Backing plate for the holding magnets of a small probe positioner, clamped between its aluminium base and a steel sole.

- Datum: centre of the base's foot, x forward, positions as x/y in mm.
- Above: the foot, 38.1 mm along x and 50.8 mm wide.
- Below: the sole, 2.9 mm thick, from x −19.05 to 44.45 and 50.8 mm wide, standing on a steel platen. It has a 10 mm through hole round each magnet.
- Four M2.5 screws at ±15/±22 reach 5.5 mm below the foot. They thread into the sole and must stop short of the platen.
- Four magnets, 8 mm across and 2 mm thick, are bonded to this part's underside at −5/±12 and 31/±12. It must join their backs magnetically to the sole.
- The magnets together pull with up to 60 N.
- 500 a year, for room air at 15 to 35 °C.

Flux from the magnets' backs has to cross to the sole, so this plate must be iron. It is mild steel S235, laser cut, tumbled and blackened.

A magnet's face has π·8²/4 = 50 mm². Its flux spreads out through π·8·3 = 75 mm² of a 3 mm plate, so the plate is less densely loaded than the magnet. The same 3 mm leaves 5.5 − 3 = 2.5 mm of screw in the sole, ending 0.4 mm above the platen.

The front magnets sit 31 − 19.05 = 11.95 mm ahead of the foot. Half the pull there bends the plate with 30·11.95/(50.8·3²/6) = 4.7 MPa, which is small.

The outline of 63.5 × 50.8 mm matches the sole. The four holes are 2.9 mm clearance holes, because the threads are in the sole. The underside has no pockets: the magnets are bonded straight to it.

The model, in CadQuery:

```python
"""Base plate."""

import cadquery as cq

CLEAR_D = 2.9
STAGE = 38.1
HALF = STAGE / 2
BASE_L, BASE_W, PLATE_T = 63.5, 50.8, 3
SOLE_SCREWS = [(x, y) for x in (-15, 15) for y in (-22, 22)]

plate = (
    cq.Workplane("XY")
    .center(BASE_L / 2 - HALF, 0)
    .rect(BASE_L, BASE_W)
    .extrude(PLATE_T)
)

screw_holes = (
    cq.Workplane("XY")
    .pushPoints(SOLE_SCREWS)
    .circle(CLEAR_D / 2)
    .extrude(PLATE_T)
)

result = plate.cut(screw_holes)
```
